- Holds the front ends of a vial tray's two guide rods, and backs the tray where a needle presses on it.
- Datum: x = 0 on the drive screw, z = 0 at the instrument's mounting plane, y = 0 at the support's rear face.
- Rods: 8 mm, at x ±50, z 31, ending at y 8.
- Drive nut: 22 mm across, on x 0, z 31; at full travel it and its screws reach y 3.5.
- Side walls: inner faces at x ±127; M3 screws at z 29.5 and 37.5, y 4.
- Floor sheet below at z 9, M3 at x ±100; cover sheet above at z 42, M3 at x ±112.
- Two plastic glides with stems 4.05 mm thick and 7 mm long, from above at x ±80.
- Rubber bumpers on the rear face at x ±30 stop the tray, which is driven with up to 45 N.
- Load: at most 33 N down on one glide.
- Indoors, some solvent. 400 a year.

Rods, glides and screws all enter the edges or faces of one narrow strip, so a thick plate is simpler than folded sheet with bosses. I choose 7.94 mm 6061, laser-cut to 254 × 33 mm, then reamed, drilled and tapped, and anodised.

The thickness comes from the edge holes: a glide's 3.97 mm bore leaves 2 mm of wall each side, and grips the stem with 0.08 mm of interference. The rod holes are 8.01 mm, so the plate slides over both rods by hand.

The nut needs room, so I cut a notch 24 mm wide, open at the top, 1 mm clear of the flange on each side. It leaves 10 mm of height below. With 33 N on one glide, 47 mm from a wall, the middle sees 0.78 N m over 132 mm³: 6 MPa. The tray's stop works it harder: 45 N shared by the two bumpers, each 97 mm from its wall, bends the middle forward with 2.2 N m over 105 mm³: 21 MPa, where 6061-T6 yields at 240 or more. The notch costs nothing that matters.

The model, in OpenSCAD:

```openscad
// Front support. Its rear face, the brief's y = 0, lies at y = 62 here.

$fn = 96;

SHEET = 1.52;
WALL = 3.04;
BLOCK = 7.94;
LEAD_IN = 0.4;
PRESS_FIT = -0.03;
CLOSE_FIT = 0.01;
BOX_HALF = 130;
BOX_FOOT = 9;
BOX_IN = BOX_HALF - WALL;
Y_AXIS_Z = 31;
Y_ROD_X = 50;
Y_ROD_D = 8;
Y_FRONT = 62;
SUPPORT_TOP = 42;
SUPPORT_MID = Y_FRONT + BLOCK / 2;
GLIDE_X = 80;
GLIDE_STEM = 4;
GLIDE_L = 7;
SIDES = [-1, 1];

SCREW_D = 3;
PITCH = 0.5;
SUPPORT_SCREW_L = 10;
BASE_SCREW_L = 8;
APRON_SCREW_L = 5;

NOTCH_HALF = 12;
NOTCH_R = 11;
EPS = 0.01;

// A hole up along z from its mouth at z = 0, with a lead-in at the mouth.
module bore(d, depth) {
    translate([0, 0, -EPS])
        cylinder(d = d, h = depth + EPS);
    translate([0, 0, -EPS])
        cylinder(r1 = d / 2 + LEAD_IN + EPS, r2 = d / 2, h = LEAD_IN + EPS);
}

// A blind thread and its core hole, which run 2 and 5 pitches past the screw's tip.
module tap(reach) {
    translate([0, 0, -EPS]) {
        cylinder(d = SCREW_D, h = reach + 2 * PITCH + EPS);
        cylinder(d = SCREW_D - PITCH, h = reach + 5 * PITCH + EPS);
    }
}

module notch_profile() {
    round_z = Y_AXIS_Z - NOTCH_HALF + NOTCH_R;
    hull()
        for (s = SIDES)
            translate([s * (NOTCH_HALF - NOTCH_R), round_z])
                circle(r = NOTCH_R);
    translate([-NOTCH_HALF, round_z])
        square([2 * NOTCH_HALF, SUPPORT_TOP - round_z + EPS]);
}

module support() {
    difference() {
        translate([-BOX_IN, Y_FRONT, BOX_FOOT])
            cube([2 * BOX_IN, BLOCK, SUPPORT_TOP - BOX_FOOT]);

        // room for the nut
        translate([0, Y_FRONT + BLOCK + EPS, 0])
            rotate([90, 0, 0])
                linear_extrude(height = BLOCK + 2 * EPS)
                    notch_profile();

        for (s = SIDES) {
            // Y rods
            translate([s * Y_ROD_X, Y_FRONT, Y_AXIS_Z])
                rotate([-90, 0, 0])
                    bore(Y_ROD_D + CLOSE_FIT, BLOCK + EPS);

            // glides
            translate([s * GLIDE_X, SUPPORT_MID, SUPPORT_TOP])
                rotate([180, 0, 0])
                    bore(GLIDE_STEM + PRESS_FIT, GLIDE_L);

            // support screws, through the side walls
            for (z = [29.5, 37.5])
                translate([s * BOX_IN, SUPPORT_MID, z])
                    rotate([0, -90 * s, 0])
                        tap(SUPPORT_SCREW_L - WALL);

            // base screws, from below
            translate([s * 100, SUPPORT_MID, BOX_FOOT])
                tap(BASE_SCREW_L - SHEET);

            // apron screws, from above
            translate([s * 112, SUPPORT_MID, SUPPORT_TOP])
                rotate([180, 0, 0])
                    tap(APRON_SCREW_L - SHEET);
        }
    }
}

support();
```
